The front and rear hull shells of our flying boat butt at y -600, and we need a piece inside that ties them together over the deck. A matching lower piece ends at z 207. Close behind, a hatch cuts away the whole deck above z 392, from y -660 to -990. The shells are 2.2 mm thick and their inside strays by up to 1 mm. Outside half breadths at the joint, with z up from the keel's lowest point, which is 32 below the keel here: 152 at z 202, 145 at 264, 130 at 326, 99 at 388, 65 at 425, and 0 at 450. A 12 mm plywood bulkhead stands inside, centred on the joint, and this piece is lowered over it before the shells go on. Alighting stern first bends the joint with about 1.05 kN m. Bilge damp and salt. We build four boats a year.

The strap has to follow a double-curved hull that no stock strip fits, and four a year won't pay for a tool, so it is sintered in PA12. It is a 2 mm arch, 90 mm long, which laps each shell by 45 mm.

The hatch leaves the rear shell open above z 392, so we count only the glue from z 207 up to there: some 380 mm of arch, centred near z 300. The lower piece's glue is centred near z 110. Over that lever of about 190 mm the bending moment becomes 1,050 / 0.19 = 5.5 kN. Spread over some 380 × 45 mm of glue, that is about 0.3 MPa on average, and about 0.5 MPa level with the hatch's sill, where it is highest. Methacrylate holds several times that on roughened plastic.

The outer face stands 1.5 mm off the nominal skin, so the sheet's 1 mm of scatter disappears in gap-filling adhesive. One land on each side, 16 mm high from z 330, comes out to within 0.1 mm of the skin and locates the shells; it is dressed at the dry fit. The strap starts just above the hull's widest point, so it opens downwards and drops over the bulkhead.

The part in FreeCAD (millimetres):

```python
"""Upper joint strap. The half between the heights z. The joint bulkhead stands in it, right behind the shells' butt."""

import FreeCAD as App
import Part
from FreeCAD import Vector
import math

SKIN = 2.2
GLUE = 0.1
FILL, LAND_L = 1.5, 16  # a formed skin's inside strays by up to 1: rigid pieces stand off it in gap-filling methacrylate, on lands that are dressed at the dry fit
CHINE = 7  # chines and rails are rounded this far to each side, so that the sheet follows them
JOINT_Y = -600  # forebody and afterbody meet on a bulkhead, so that each fits the router
JOINT_LAP, JOINT_STRAP_T, JOINT_SPLIT_Z = 45, 2, 207  # a strap round that bulkhead laps both: alighting stern first at 3 g shears its glue with 0.3 MPa
STRAPPED = SKIN + FILL + JOINT_STRAP_T  # from the outside of the skin to the inside of the strap
HULL = [
    # foot y, z, crest y, z, sink, lean, full, bottom, lower rail, upper rail, ledge
    (1095, 24, 1095, 246, 48, -20, 2.0, 10, 5, 36, 96, 45, 181, 12),
    (1030, 22, 1030, 288, 19, -18, 2.0, 10, 5, 38, 97, 50, 183, 13),
    (960, 19, 960, 330, 4, -14, 2.0, 12, 5, 43, 100, 59, 185, 14),
    (850, 14, 850, 378, 2, -12, 2.2, 22, 6, 61, 105, 82, 190, 15),
    (650, 6, 650, 414, 2, -14, 2.4, 44, 8, 92, 113, 120, 198, 15),
    (400, 1, 400, 419, 2, -18, 2.5, 62, 10, 118, 120, 149, 206, 12),
    (100, 0, 100, 428, 2, -22, 2.5, 70, 12, 132, 123, 166, 209, 9),
    (-250, 7, -250, 444, 2, -24, 2.6, 52, 12, 128, 116, 168, 202, 7),
    (-600, 32, -600, 450, 2, -22, 2.7, 22, 8, 104, 86, 154, 170, 5),
    (-900, 76, -900, 450, 2, -16, 2.7, 12, 6, 66, 42, 126, 119, 2),
    (-1150, 126, -1110, 455, 2, -16, 2.7, 9, 6, 22, 15, 93, 66, 0),
    (-1330, 168, -1200, 476, 2, -14, 2.8, 8, 6, 17, 13, 60, 42, 0),
    (-1480, 204, -1262, 511, 2, 8, 3.0, 7, 6, 14, 13, 30, 32, 0),
    (-1580, 290, -1304, 560, 2, 14, 3.4, 7, 6, 14, 13, 24, 30, 0),
    (-1640, 450, -1352, 645, 2, 14, 3.8, 7, 6, 13, 13, 21, 28, 0),
    (-1710, 670, -1428, 788, 2, 13, 4.0, 6, 6, 11, 13, 18, 28, 0),
    (-1780, 890, -1518, 945, 2, 10, 4.0, 6, 6, 10, 13, 15, 28, 0),
    (-1845, 1090, -1628, 1090, 2, 7, 4.0, 6, 6, 9, 13, 12, 28, 0),
]


def blend(rows, count):
    """Rows at even steps, on curves that pass through the given ones and never overshoot them."""
    steps = [(math.dist(a[:2], b[:2]) + math.dist(a[2:4], b[2:4]) + max(abs(v - u) for u, v in zip(a[4:], b[4:]))) for a, b in zip(rows, rows[1:])]
    rates = [[(v - u) / h for u, v in zip(a, b)] for a, b, h in zip(rows, rows[1:], steps)]
    slopes = [rates[0], *([2 * p * q / (p + q) if p * q > 0 else 0 for p, q in zip(a, b)] for a, b in zip(rates, rates[1:])), rates[-1]]
    marks, out = [0], []
    for step in steps:
        marks.append(marks[-1] + step)
    for i in range(count):
        s = i * marks[-1] / (count - 1)
        k = min(sum(mark <= s for mark in marks), len(steps)) - 1
        t, h = (s - marks[k]) / steps[k], steps[k]
        out.append([(1 + 2 * t) * (1 - t) ** 2 * a + t * (1 - t) ** 2 * h * p + t * t * (3 - 2 * t) * b + t * t * (t - 1) * h * q for a, b, p, q in zip(rows[k], rows[k + 1], slopes[k], slopes[k + 1])])
    return out


def boat_section(length, lean, full, *chines):
    """Corners from the keel up over the rails, and the deck's curve: (half breadth, height)."""
    *chines, ledge = chines
    corners = [(0, 0), tuple(chines[:2])]
    for b, h in zip(chines[2::2], chines[3::2]):
        b0, h0 = corners[-1]
        drop = 8 * math.tanh((h - h0) / 20)
        corners += [(b - (b - b0) * drop / (h - h0) - ledge, h - drop), (b, h)]

    def deck(f):
        t = math.sin(f * math.pi / 2)
        return (b + lean * t) * math.sqrt(max(1 - abs(t) ** full, 0)), h + (length - h) * t
    return corners, deck


def half_section(before, row, after, section, wall):
    """One section: its keel and three points round each corner, and the points of its curve.
    It is drawn in by wall square to the surface."""
    def frame(r):
        foot, way = Vector(-r[4], r[0], r[1]), Vector(0, r[2] - r[0], r[3] - r[1])
        length = way.Length
        up = way / length
        return (lambda p: foot + Vector(p[0], 0, 0) + up * p[1]), *section(length, *r[5:])
    (put0, corners0, curve0), (put, corners, curve), (put1, corners1, curve1) = frame(before), frame(row), frame(after)
    ahead = Vector(1, 0, 0).cross(put((0, 1)) - put((0, 0)))

    def inward(a, b, run):
        normal = ahead.cross((put(b) - put(a)).normalize())
        slope = run.dot(normal) / run.dot(ahead)
        return normal, wall * math.hypot(1, slope)

    def on_curve(f):
        normal, depth = inward(curve(f - 1e-4), curve(min(f + 1e-4, 1)), put1(curve1(f)) - put0(curve0(f)))
        return put(curve(f)) + normal * depth

    def reach(inside, end):
        for _ in range(24):
            middle = (inside + end) / 2
            inside, end = (middle, end) if on_curve(middle).x > 0.5 - row[4] else (inside, middle)
        return inside
    chain, mitres = [*corners, curve(0.05)], []
    for k, corner in enumerate(corners):
        run = put1(corners1[k]) - put0(corners0[k])
        (n, d), (m, e) = inward(chain[max(k - 1, 0)], chain[max(k, 1)], run), inward(corner, chain[k + 1], run)
        mitres.append(put(corner) + (n * d + m * e) / (1 + n.dot(m)))
    sides = [math.dist(a, b) for a, b in zip(corners, corners[1:])]
    runouts = [CHINE * math.tanh(0.47 * min(sides[k:k + 2]) / CHINE) for k in range(len(sides))]
    first, last = 0.05 * runouts[-1] / math.dist(*chain[-2:]), reach(0.5, 1)
    spots = [on_curve(first + (last - first) * k / 16) for k in range(17)]
    points = mitres[:1]
    for k, runout in enumerate(runouts, 1):
        ways = [(put(chain[i]) - put(chain[k])).normalize() for i in (k - 1, k + 1)]
        a, b = (mitres[k] + way * max(runout - (mitres[k] - put(chain[k])).dot(way), 0.5) for way in ways)
        b = spots[0] if k == len(runouts) else b
        points += [a, (a + b + mitres[k] * 2) / 4, b]
    return points, spots


def spline(points):
    curve = Part.BSplineCurve()
    curve.interpolate(Points=points, Parameters=[float(i) for i in range(len(points))])
    return curve.toShape()


def half_body(rows, section, count, wall=0.0, y=(-3000, 3000)):
    """The starboard half of a smooth body, reaching past the centre plane; with wall, the room inside it; with y, a stretch of it."""
    rows, wires = blend(rows, 4 * count + 1), []
    for k in (k for k in range(0, len(rows), 4) if y[0] < rows[k][0] < y[1]):
        points, spots = half_section(rows[max(k - 1, 0)], rows[k], rows[min(k + 1, 4 * count)], section, wall)
        back = [spots[-1], *(Vector(-60, p.y, p.z) for p in (spots[-1], points[0])), points[0]]
        edges = [Part.makeLine(a, b) for a, b in zip(back, back[1:])]
        for i in range(1, len(points), 3):
            edges += [Part.makeLine(points[i - 1], points[i]), spline(points[i:i + 3])]
        edges.append(spline(spots))
        wires.append(Part.Wire(edges))
    return Part.makeLoft(wires, True, False, False, 8)


def slab(x=(-3000, 3000), y=(-3000, 3000), z=(-3000, 3000)):
    return Part.makeBox(x[1] - x[0], y[1] - y[0], z[1] - z[0], Vector(x[0], y[0], z[0]))


def starboard(shape, **limits):
    return shape.common(slab(x=(0, 3000), **limits)).Solids[0]


def joint_room(wall, past=0):
    """The hull inside wall, as long as the joint's strap."""
    return starboard(half_body(HULL, boat_section, 60, wall, (JOINT_Y - 250, JOINT_Y + 250)), y=(JOINT_Y - JOINT_LAP - past, JOINT_Y + JOINT_LAP + past))


z = (JOINT_SPLIT_Z + GLUE, 500)
land_z = 330

strap = joint_room(SKIN + FILL)
strap = strap.fuse(joint_room(SKIN + GLUE).common(slab(z=(land_z, land_z + LAND_L)))).removeSplitter()
strap = strap.cut(joint_room(STRAPPED, 1))
strap = strap.common(slab(z=z))
strap = strap.fuse(strap.mirror(Vector(0, 0, 0), Vector(1, 0, 0))).removeSplitter()

result = strap
Part.show(result)
```
